- One sheet of a rotor core 45 mm long, turning at up to 6,000 rpm.
- Shaft: knurled seat, 30.05 mm across; the core is pressed on.
- Magnets: eight round the core in each of two rows, front and rear. Inner radius 27.2 mm, each spanning 41°, 1.2 mm thick at its edges, bonded with 0.05 mm of glue. They need locating while the glue sets.
- The rear row must sit 7.5° round from the front row, to cancel cogging.
- A glass band is wound tightly over the magnets, and nothing else may touch it.
- End rings: eight 4 mm holes on radius 20.5, evenly spaced, which the core continues.
- Peak torque: 15 N m on the core.
- 450,000 a year; only one set of tooling is to be paid for.

One die has to make both halves of an offset core. Eight small ribs on the rim locate the magnets, and they are punched 3.75° off the middle between two holes. The rear half of the stack is turned over, which moves its ribs to the other side. The two magnet rows then stand 7.5° apart, while the eight holes stay in line.

The ribs are 1.6 mm wide in a gap of about 1.9 mm between magnets. They stand 0.9 mm high, below the magnets' 1.2 mm edges, so the band never touches them.

The outside radius is 27.15 mm, the magnets' inner radius less the glue. The 30 mm bore presses on the knurl. Bore and outline are cut in one stroke to keep the rotor true.

The material is 0.5 mm M400-50A with a lacquer that insulates the sheets and bonds them when the stack is baked.

The part in OpenSCAD (millimetres):

```openscad
// Rotor lamination. The holes lie half the skew off the poles: the rear half of the
// stack is turned over, and its holes stay in line.

$fn = 192;

SHEET = 0.5;
POLES = 8;
SKEW = 7.5;
MAGNET_D = 61.4;
MAGNET_T = 3.5;
GLUE = 0.05;
CORE_R = MAGNET_D / 2 - MAGNET_T - GLUE;
CORE_BORE = 30;
CORE_RIB_W = 1.6;
CORE_RIB_H = 0.9;
CORE_HOLE_D = 4;
CORE_HOLE_R = 20.5;

module polar(r, count, start_angle = 0) {
    for (i = [0 : count - 1])
        rotate(start_angle + i * 360 / count)
            translate([r, 0])
                children();
}

module lamination() {
    linear_extrude(SHEET)
        difference() {
            union() {
                circle(CORE_R);
                polar(CORE_R, POLES, 180 / POLES + SKEW / 2)
                    square([2 * CORE_RIB_H, CORE_RIB_W], center = true);
            }
            circle(d = CORE_BORE);
            polar(CORE_HOLE_R, POLES)
                circle(d = CORE_HOLE_D);
        }
}

lamination();
```
